- Job: a trough beside a ball launcher's tub. Open, it catches 40 mm balls and lets them roll into the tub; folded, it stands upright. One on the left, one on the right, 6,000 a year together, and money for large moulds is short.
- Datum: the pivot axis with the wing folded; z up, x away from the machine, y along the axis.
- Pivots: at each end a 10 mm bush, 4 mm long, with a 16 mm flange and a wave washer, on an M5 bolt. The tub's faces are drafted: they are at y ±131.2 at the axis and ±131.6 at the floors of the pockets.
- Folded, the wing drops 20 mm and locks in round-bottomed pockets 38.4 mm wide, whose floors lie 39 mm below the axis. Lifted by 20 mm, it turns outward by 85° and lies on ledges 19 mm from the axis.
- A net hangs from both long edges and is tied at the tip.
- Load: about 60 balls, 1.6 N, and its own weight.
- Room: x -23 to 67 when folded; 700 mm long at most, for the press.

Two large moulds would hurt the budget, so the wing is symmetrical front to back. Turned half round, it fits the other side. It is injection moulded in ABS with 3 mm walls and is 629 mm long.

Open, it lies only 5° above level. I therefore bow the floor with a 3,200 mm radius, from 62 mm deep near the pivot to a little over 20 mm where the end wall begins. The fall grows from 5° at the foot to about 14° there, and balls keep rolling.

A flange with a turned-down edge stiffens the rim. It has seven slots along each side for the net's clips, and a tie slot at each corner of the tip.

Each lug ends in a 19 mm radius that drops into the tub's pocket. Its slot is 10.3 mm wide, so the bush guides both the lift and the turn. The bush's flange and the wave washer run in a sunk track. Slides form the lugs' outer faces and slots.

The model, in build123d:

```python
"""Wing."""

import functools
import math
from build123d import *

DRAFT = 0.6  # on the ribs that tie the lugs to the belly
WING_LIFT = 20
LUG_R, LUG_SEAT, LUG_WEB, LUG_FACE = 19, 131, 135.15, 139
LUG_TOP, GUSSET_TOP, SLOT_TOP, FIELD_R = 34, 63, 9, 15.4
TRACK_R, TRACK_FLOOR, TRACK_RIM = 8.4, 134.7, 137  # the bush's flange and its wave washer run in this
WING_WALL, WING_FOOT, WING_TIP = 3, 23, 590
WING_HALF, WING_FLARE = 131, 43  # half width at the rim, and the slant of the sides
WING_DEPTH, WING_BELLY, WING_BOW = 62, 41, 3200  # greatest depth, its place, and the radius of the floor along the wing
GRIP_HALF, GRIP_START, GRIP_DEPTH = 48, 536, 9
NET_SLOTS, TIE_SLOT = range(90, 541, 75), (100, 582.5)
BUSH_D = 10
SIDE, FRONT, PLAN = Plane.YZ, Plane.XZ, Plane.XY
CUT, KEEP = Mode.SUBTRACT, Mode.INTERSECT


def tan(degrees):
    return math.tan(math.radians(degrees))


def level(plane, at):
    return plane.offset(at * math.copysign(1, sum(plane.z_dir)))


def rect(u0, u1, v0, v1, radius=0):
    return [(u0, v0, radius), (u1, v0, radius), (u1, v1, radius), (u0, v1, radius)]


def both_sides(half):
    """A symmetric outline from its half at u > 0."""
    return [*half, *((-p[0], *p[1:]) for p in reversed(half) if p[0])]


def flipped(points, u=1, v=1):
    return [(u * p[0], v * p[1], *p[2:]) for p in points]


def sketch(plane, at, corners, grow=0):
    """A closed outline through corners (u, v) or (u, v, radius), moved outward by grow."""
    spots = [Vector(p[0], p[1]) for p in corners]
    sense = math.copysign(1, sum(a.cross(b).Z for a, b in zip(spots, spots[1:] + spots[:1])))
    turns = []
    for before, spot, after, corner in zip(spots[-1:] + spots, spots, spots[1:] + spots[:1], corners):
        come, go = (spot - before).normalized(), (after - spot).normalized()
        spot += Vector(come.Y + go.Y, -come.X - go.X) * (sense * grow / (1 + come.dot(go)))
        if len(corner) > 2 and corner[2]:
            radius = max(corner[2] + grow * sense * math.copysign(1, come.cross(go).Z), 0.3)
            half = math.acos(come.dot(go)) / 2
            turns.append((spot - come * radius * math.tan(half), spot + (go - come).normalized() * radius * (1 / math.cos(half) - 1),
                spot + go * radius * math.tan(half)))
        else:
            turns.append((spot,))
    edges = []
    for turn, following in zip(turns, turns[1:] + turns[:1]):
        edges += [Edge.make_three_point_arc(*turn)] if len(turn) > 1 else []
        edges += [Edge.make_line(turn[-1], following[0])] if (following[0] - turn[-1]).length > 1e-5 else []
    return level(plane, at) * Face(Wire(edges))


def pad(plane, corners, start, end, draft=0, grow=0, mode=Mode.ADD):
    """Extrudes an outline from one level to another; it narrows on the way by draft, or widens if that is negative."""
    if draft:
        loft([sketch(plane, start, corners, grow), sketch(plane, end, corners, grow - abs(end - start) * tan(draft))], ruled=True, mode=mode)
    else:
        extrude(sketch(plane, start, corners, grow), abs(end - start), level(plane, end).origin - level(plane, start).origin, mode=mode)


@functools.cache
def wing_body(inset):
    """The wing's belly as a solid that runs on past its rim and its foot."""
    def section(z):
        depth = WING_DEPTH - (z - WING_BELLY) ** 2 / (2 * WING_BOW)
        half = [(WING_HALF + 8 * tan(WING_FLARE), -LUG_R - 8), (WING_HALF - depth * tan(WING_FLARE), depth - LUG_R, 18), (0, depth - LUG_R + 4, 1000)]
        return sketch(PLAN, z, [(p[1], p[0], *p[2:]) for p in both_sides(half)], -inset)

    with BuildPart() as belly:
        loft([section(z) for z in range(-90, 611, 140)])
        loft([sketch(SIDE, x, both_sides([(half, -80), (half, end, 34)]), -inset * 1.6)
            for x, half, end in ((-LUG_R - 9, 143, WING_TIP + 3), (55, 112, WING_TIP - 108))], ruled=True, mode=KEEP)
        pad(SIDE, rect(-GRIP_HALF, GRIP_HALF, GRIP_START, 640, 8), GRIP_DEPTH - LUG_R - inset, 30, -18, inset * 0.7, CUT)
    return belly.part


def wing_slot(half):
    return rect(-half, half, -WING_LIFT - half, SLOT_TOP + half, half)


LUG = [(-LUG_R, GUSSET_TOP), (-LUG_R, -WING_LIFT - LUG_R, LUG_R), (LUG_R, -WING_LIFT - LUG_R, LUG_R), (LUG_R, LUG_TOP, 3), (-LUG_R + 7, GUSSET_TOP)]

rim = both_sides([(LUG_FACE, WING_FOOT), (LUG_FACE, WING_TIP, 26)])
with BuildPart() as wing:
    add(wing_body(0))
    with BuildPart():  # bead along the foot
        add(wing_body(-1.2))
        pad(FRONT, [(-30, WING_FOOT - 1), (60, WING_FOOT - 1), (60, WING_FOOT + 4), (-30, WING_FOOT + 5)], -150, 150, mode=KEEP)
    pad(FRONT, [(-LUG_R, WING_FOOT), (60, WING_FOOT + 0.8), (60, 620), (-LUG_R, 620)], -150, 150, mode=KEEP)
    with BuildPart():  # flange with a turned-down edge
        pad(SIDE, rim, -LUG_R, -LUG_R + 7, 1)
        pad(SIDE, [(p[0], p[1] - 10 * (p[1] == WING_FOOT), *p[2:]) for p in rim], -LUG_R + WING_WALL, -LUG_R + 8, -1, -WING_WALL - 0.2, CUT)
    for side in (-1, 1):
        with BuildPart():  # lug, with the slot in a sunk field
            pad(FRONT, LUG, side * LUG_SEAT, side * LUG_FACE)
            pad(PLAN, flipped([(-20, 120), (20, 120), (20, LUG_SEAT + 1.05), (-20, LUG_SEAT + 0.6)], v=side), -60, 80, mode=CUT)
        pad(FRONT, [(-FIELD_R, 27.5), (-FIELD_R, -WING_LIFT - FIELD_R, FIELD_R), (FIELD_R, -WING_LIFT - FIELD_R, FIELD_R), (FIELD_R, 27.5)], side * LUG_WEB,
            side * (LUG_FACE + 1), -12, mode=CUT)
        pad(FRONT, [(-FIELD_R, 31), (FIELD_R + 0.5, 31), (FIELD_R + 0.5, 32.5), (-13.3, 59.5), (-FIELD_R, 59.5)], side * LUG_WEB, side * (LUG_FACE + 1), -12,
            mode=CUT)
        pad(FRONT, wing_slot(TRACK_R + 2.8), side * TRACK_FLOOR, side * TRACK_RIM, 12)
        pad(FRONT, wing_slot(TRACK_R), side * TRACK_FLOOR, side * LUG_FACE, -12, mode=CUT)
        pad(FRONT, wing_slot(BUSH_D / 2 + 0.15), side * 125, side * 140, mode=CUT)
        pad(SIDE, flipped(rect(95, LUG_SEAT + 2, WING_FOOT + 1, WING_FOOT + 3.8), side), -LUG_R + 1, LUG_R - 3, DRAFT)  # ties the lug to the belly
        for z in NET_SLOTS:
            pad(SIDE, flipped(rect(131.5, 134.5, z - 7, z + 7, 1.5), side), -LUG_R - 1, -LUG_R + 4, mode=CUT)
        y, z = TIE_SLOT
        pad(SIDE, flipped(rect(y - 5, y + 5, z - 1.5, z + 1.5, 1.5), side), -LUG_R - 1, -LUG_R + 4, mode=CUT)
    add(wing_body(WING_WALL), mode=CUT)

result = wing.part
```
